- Drives a flat toothed slider that pushes test cards out of a drum, 66 mm out and back.
- Datum: the motor's mounting face.
- Motor shaft: 5 mm, ending 24 mm from the datum, with a flat 2 mm from its axis over the last 15 mm. Holding torque 0.12 N·m.
- Slider: acetal, 3 mm thick, centred 18 mm from the datum. Its rack is module 1, 20° pressure angle, with its pitch line 9 mm from the shaft axis.
- A cover with a 22 mm hole is fitted over the part afterwards, from the side away from the motor. The part's fixing must be reachable from that side.
- Speed 80 mm/s, running dry and reversing for every card.
- Quantity: 1,000 a year.

The pitch line fixes the size: a 9 mm radius at module 1 means 18 teeth. At a 20° pressure angle that is just enough to avoid undercut. The tip diameter is 20 mm, so the cover's 22 mm hole passes over the gear.

Free-cutting brass is turned, hobbed and tapped easily, and runs dry against acetal.

The teeth are 4 mm wide and overlap the 3 mm rack by 0.5 mm on each side. They are thinned by 0.1 mm for backlash. At full motor torque the tooth force is 0.12 / 0.009, or 13 N, which is light for both materials.

A 12 mm hub, 6 mm long, stands on the side away from the motor. It carries an M3 cross thread clear of the teeth, 22.5 mm from the motor face, so its screw lands on the shaft's flat. The hub wall gives that thread 3.5 mm of length.

The part in FreeCAD (millimetres):

```python
"""Pinion. The origin lies on the shaft's axis in the middle of the teeth, 18 mm from the motor's mounting face; +z points away from the motor, and -y down to the rack."""

import math
import FreeCAD as App
import Part
from FreeCAD import Vector

PY = Vector(0, 1, 0)
PZ = Vector(0, 0, 1)
PINION_TEETH = 18


def rod(at, way, d, length):
    return Part.makeCylinder(d / 2, length, Vector(*at), way)


def polar(radius, degrees):
    return Vector(radius * math.cos(math.radians(degrees)), radius * math.sin(math.radians(degrees)), -2)


BACKLASH = 0.1

pitch = PINION_TEETH / 2
base, root, tip = pitch * math.cos(math.radians(20)), pitch - 1.25, pitch + 1


def flank(radius):
    roll = math.acos(min(base / radius, 1))
    return math.degrees((math.pi / 2 - BACKLASH) / 2 / pitch + math.tan(math.radians(20)) - math.radians(20) - math.tan(roll) + roll)


# module 1, 20 degrees; a tooth points down into the rack
edges = []
for k in range(PINION_TEETH):
    middle = -90 + k * 360 / PINION_TEETH
    gap = middle + 180 / PINION_TEETH
    rising = [polar(r, middle - flank(r)) for r in (base, pitch + 0.2, tip)]
    falling = [polar(r, middle + flank(r)) for r in (tip, pitch + 0.2, base)]
    root_start = polar(root, middle - flank(base))
    root_end = polar(root, middle + flank(base))
    next_root = polar(root, middle + 360 / PINION_TEETH - flank(base))
    edges += [
        Part.LineSegment(root_start, rising[0]).toShape(),
        Part.Arc(*rising).toShape(),
        Part.Arc(rising[-1], polar(tip, middle), falling[0]).toShape(),
        Part.Arc(*falling).toShape(),
        Part.LineSegment(falling[-1], root_end).toShape(),
        Part.Arc(root_end, polar(root, gap), next_root).toShape(),
    ]

pinion = Part.Face(Part.Wire(edges)).extrude(Vector(0, 0, 4))
pinion = pinion.fuse(rod((0, 0, 2), PZ, 12, 6)).removeSplitter()
pinion = pinion.cut(rod((0, 0, -2), PZ, 5, 10))
pinion = pinion.cut(rod((0, 0, 4.5), PY, 3, 7))

result = pinion
Part.show(result)
```
